A roll changing car slides 10 t roll sets on to a mill over a nose ahead of its frame. Two of these parts, one under each lane rail, form the nose. Four are needed a year. In mm, y runs rearward and z up from the floor rails.

- Front girder: y 15 to 165, z 200 to 500. The next girder's face is at y = 585. Both are steel, with 24 mm corner radii.
- The lane rail's shims rest at z = 1,000. Its M16 screws stand at y = −820, −540, −260 and 20, and it ends at y = −973.
- The mill's stop face is at y = −1,050, z 800 to 980.
- Two M16 bolts at y = −740 and −680, z = 930, hold a stop block. Two M10 screws at y = −540, z = 812 and 847, hold a sensor on the inner face of one of the two parts.
- Ahead of the girder, guards leave a slot 66 mm wide.
- Parts shift sideways above z = 850 at y = 180, 800 at y = 185, 620 at y = 410 and 545 at y = 570.
- Load: 25 kN down at the rail's end, 15 kN lengthwise at the stop face.
- The rail may sag 0.2 mm.

The rail's level matters more here than strength. At the girder's face the moment is 25 × 0.99 = 25 kN m. A plate 60 mm thick and 700 mm deep there sees only 5 MPa, and its own bending lowers the rail's end by less than 0.1 mm.

The girders give far more. Under each plate the front one carries 25 × 1.63 / 0.57 = 72 kN, and the next one holds down 47 kN. They span 2.6 m between the side beams, with walls of 16 and 12 mm, and let the rail's end sink by about 1 mm. The side beams run 4 m from wheel to wheel. The load bends them over the front wheels with 25 × 1.39 = 35 kN m, which adds about 1 mm. Together, 2 mm misses the 0.2 mm, and a thicker plate would not help. So the rails must be shimmed level with 25 kN on the end of each. Unloaded, their ends then stand about 2 mm high, which the 8 mm bevels under the chocks ride over.

The 60 mm leaves 3 mm to each guard in the slot, and 22 mm of steel on each side of the M16 threads, which are tapped 38 mm deep into the top edge. The lower edge rises toward the tip, where the moment fades. The tip's face, 125 mm high, takes the 15 kN at 2 MPa.

The plate sits over the front girder like a saddle. One leg runs down the girder's front to z = 300. The other fills the space back to the next girder, so weld seams lie on four faces. Behind the rail the top edge slopes down under the shifting parts.

It is flame-cut from S355, which welds well. The threads are cut after welding, when the plate can no longer warp.

CAD program (CadQuery, mm):

```python
"""Nose cheek. Its tip comes up to the mill's stop face, and bears on it while a set is pulled out."""

import math
import cadquery as cq

SIDES = (-1, 1)
PLATE = 20
THREAD_PITCH = {6: 1, 8: 1.25, 10: 1.5, 12: 1.75, 16: 2, 24: 3}
CLEARANCE = {6: 6.6, 8: 9, 10: 11, 12: 13.5, 16: 17.5, 24: 26}
CORNER_R = 2
EDGE_BREAK = 0.5  # ground at 45 degrees on sawn ends and on the outline of large plates and covers
MODULE = 6
RACK_TEETH = 61
TOOTH_PITCH = math.pi * MODULE
BAY = RACK_TEETH * TOOTH_PITCH
RAIL_GAP, FLOOR_GAP = 4, 10
PLATFORM_FRONT = 175
PLATFORM_Y = PLATFORM_FRONT + 1.5 * BAY
NOSE_Y = PLATFORM_Y - 2 * BAY
FLOOR_Z = 850
FLOOR_TOP = FLOOR_Z + PLATE
LANE_BEAM_W, LANE_BEAM_H = 60, 130
LANE_BEAM_TOP = FLOOR_TOP + LANE_BEAM_H
RAIL_SCREWS = [k * 280 for k in (-1.5, -0.5, 0.5, 1.5)]
FRAME_Y = (15, 5925)
FRAME_TOP = 500
GIRDER_W = 150
GIRDER_H = 300
GIRDER_R = 24
CROSS_RAIL_Y = [PLATFORM_Y + s * 1240 for s in SIDES]
NOSE_TIP, NOSE_STEP_Z, NOSE_KNEE, NOSE_HEEL, NOSE_ROOT_Z, NOSE_TAIL_Z = -1050, 955, 830, (-400, 420), 300, 790
PUSH_STROKE, OVERTRAVEL = 4800, 50  # the stroke ends with chocks and rolls beyond the nose; the end buffers stand so much further out
BLOCK_L = 120
BLOCK_BOLTS = (-30, 30)
BLOCK_BOLT_Z = 930
END_BUFFER_L = 80
SIDE_Y = (4300, 5580)
SIDE_BOTTOM = 915
STRIKER_Y = (SIDE_Y[0] - PLATE, SIDE_Y[1] + PLATE)
SENSOR_OUT = 30
BRACKET_BOLTS = (35, 70)
PUSHER_GAP = 3  # the sensor still sees the pusher when the push lifts it a little
PUSHER_SENSOR_Z, LIMIT_PAST = SIDE_BOTTOM - PUSHER_GAP - SENSOR_OUT, 20  # the sensor looks up at the pusher's striker
FRONT_LIMIT_Y = STRIKER_Y[0] - PUSH_STROKE - LIMIT_PAST


def tap(d, depth):
    """Blind thread, drilled three pitches deeper."""
    core, drilled = d - THREAD_PITCH[d], depth + 3 * THREAD_PITCH[d]
    return (
        cq.Workplane("XZ")
        .polyline([(0, 0), (d / 2, 0), (d / 2, -depth), (core / 2, -depth), (core / 2, -drilled), (0, -drilled - 0.3 * core)])
        .close()
        .revolve(360, (0, 0), (0, 1))
        .val()
    )


BLOCK_OFFSET = OVERTRAVEL + END_BUFFER_L + BLOCK_L / 2
FRONT_BLOCK_Y = STRIKER_Y[0] - PUSH_STROKE - BLOCK_OFFSET

front, back = NOSE_Y - (BAY - RAIL_GAP) / 2, PLATFORM_FRONT - FLOOR_GAP / 2
girder, tail, low = (FRAME_Y[0], FRAME_Y[0] + GIRDER_W), CROSS_RAIL_Y[0] - GIRDER_W / 2, FRAME_TOP - GIRDER_H + GIRDER_R
corners = [(back, LANE_BEAM_TOP, CORNER_R), (front, LANE_BEAM_TOP, CORNER_R), (front, NOSE_STEP_Z, 10), (NOSE_TIP, NOSE_STEP_Z, CORNER_R), (NOSE_TIP, NOSE_KNEE, CORNER_R), NOSE_HEEL,
           (girder[0], NOSE_ROOT_Z), (girder[0], FRAME_TOP, 10), (girder[1], FRAME_TOP, 10), (girder[1], low, CORNER_R), (tail, low, CORNER_R), (tail, FRAME_TOP - GIRDER_R), (back, NOSE_TAIL_Z, 30)]

cheek = cq.Workplane("YZ").polyline([c[:2] for c in corners]).close().extrude(LANE_BEAM_W / 2, both=True)
for y, z, radius in (c for c in corners if len(c) == 3):
    cheek = cheek.edges(cq.selectors.NearestToPointSelector((0, y, z))).fillet(radius)
cheek = cheek.faces("<X or >X").edges().chamfer(EDGE_BREAK)

rail_tap, bracket_tap = tap(16, 38), tap(10, 16)
result = (
    cheek
    .copyWorkplane(cq.Workplane("XY", origin=(0, NOSE_Y, LANE_BEAM_TOP)))
    .pushPoints([(0, y) for y in RAIL_SCREWS])
    .cutEach(lambda loc: rail_tap.moved(loc), True)
    .copyWorkplane(cq.Workplane("YZ", origin=(LANE_BEAM_W / 2, 0, 0)))
    .pushPoints([(FRONT_BLOCK_Y + dy, BLOCK_BOLT_Z) for dy in BLOCK_BOLTS])
    .hole(CLEARANCE[16])
    .pushPoints([(FRONT_LIMIT_Y, PUSHER_SENSOR_Z - dz) for dz in BRACKET_BOLTS])
    .cutEach(lambda loc: bracket_tap.moved(loc), True)
)
```
